Two inductive switches tell a lifting platform that it is at the bottom or at the top. We need the part that holds them.

Datum is the lift axis and the top of the fixed base. The base offers two M5 threads at x 110, y ±14. The switches are M12 × 1, 70 long, each held by two thin nuts 18 across flats. They lie along x at y 0, at heights of 70 and 130, with their sensing faces at x 108 looking toward the axis. A steel target passes at x 106, and the switches sense up to 4 mm.

The platform's underside comes down to 155 above the base. A shelf begins at x 137. The robot jolts over floor joints, and the gap must be adjustable with spanners. Make 300 a year.

The switches need a wall square to their axes and a foot on the base, so one bent angle of 2.5 mm steel does the job. It is laser-cut and zinc plated.

The wall's outer face stands at x 128. That leaves room for the inner nuts behind the sensing faces, and the outer nuts end at 134, short of the shelf. Plain 12.5 mm holes let each switch slide, so its two nuts set the 2 mm gap.

The foot turns inward, over the threads at x 110. The screws sit 14 mm to each side of the switches' line, so a key reaches them past the 12 mm barrels.

The mast is 46 wide, which takes both screws and leaves metal beside the nuts. At 144 high it ends 14 above the upper switch and 11 below the lowered platform.

The model, in build123d:

```python
"""Switch mast."""

from build123d import *

SHEET = 2.5
CLEAR = {3: 3.4, 4: 4.5, 5: 5.5, 6: 6.6, 8: 9}
RAIL_TOP = 160
STROKE = 60
LIFT_BASE_T = 20
LIFT_TOP = RAIL_TOP + LIFT_BASE_T
MAST_X = 128
MAST_W = 46
MAST_SCREW = (110, 14)
LIMIT_Z = 250
MAST_SCREWS = [(MAST_SCREW[0], side * MAST_SCREW[1]) for side in (1, -1)]


def outline(*corners):
    """A closed outline through (x, y) or (x, y, radius)."""
    with BuildSketch() as sketch:
        points = [c[:2] for c in corners]
        area = sum(a[0] * b[1] - a[1] * b[0] for a, b in zip(points, points[1:] + points[:1]))
        Polygon(*(points if area > 0 else points[::-1]), align=None)
        for x, y, radius in (c for c in corners if len(c) > 2):
            fillet(sketch.vertices().sort_by_distance((x, y, 0))[0], radius)
    return sketch.sketch


def folded(thickness, *points):
    """Section of a bent sheet whose outer face runs through the points, with the metal to its left; inside radii are one thickness."""
    line = [Vector(p) for p in points]
    ways = [(b - a).normalized() for a, b in zip(line, line[1:])]
    normals = [Vector(-w.Y, w.X) for w in ways]
    face, back = [], []
    for k, p in enumerate(line):
        a, b = normals[max(k - 1, 0)], normals[min(k, len(ways) - 1)]
        q = p + (a + b) * (thickness / (1 + a.dot(b)))
        turn = a.cross(b).Z
        radii = [(), ()] if abs(turn) < 1e-6 else [(2 * thickness,), (thickness,)][:: 1 if turn > 0 else -1]
        face.append((p.X, p.Y, *radii[0]))
        back.append((q.X, q.Y, *radii[1]))
    return outline(*face, *back[::-1])


def holes(points, d, plane=Plane.XY, depth=None):
    """Plain or tapped holes at points of a plane: right through, or depth deep below it."""
    with Locations(*(plane.location * Pos(*p) for p in points)):
        Hole(d / 2, depth)


height = LIMIT_Z + STROKE + 14 - LIFT_TOP
with BuildPart() as mast:
    extrude(Plane.XZ * folded(SHEET, (MAST_SCREW[0] - 10, 0), (MAST_X, 0), (MAST_X, height)), amount=MAST_W / 2, both=True)
    holes(MAST_SCREWS, CLEAR[5])
    holes([(0, LIMIT_Z + rise - LIFT_TOP) for rise in (0, STROKE)], 12.5, Plane.YZ)

result = mast.part
```
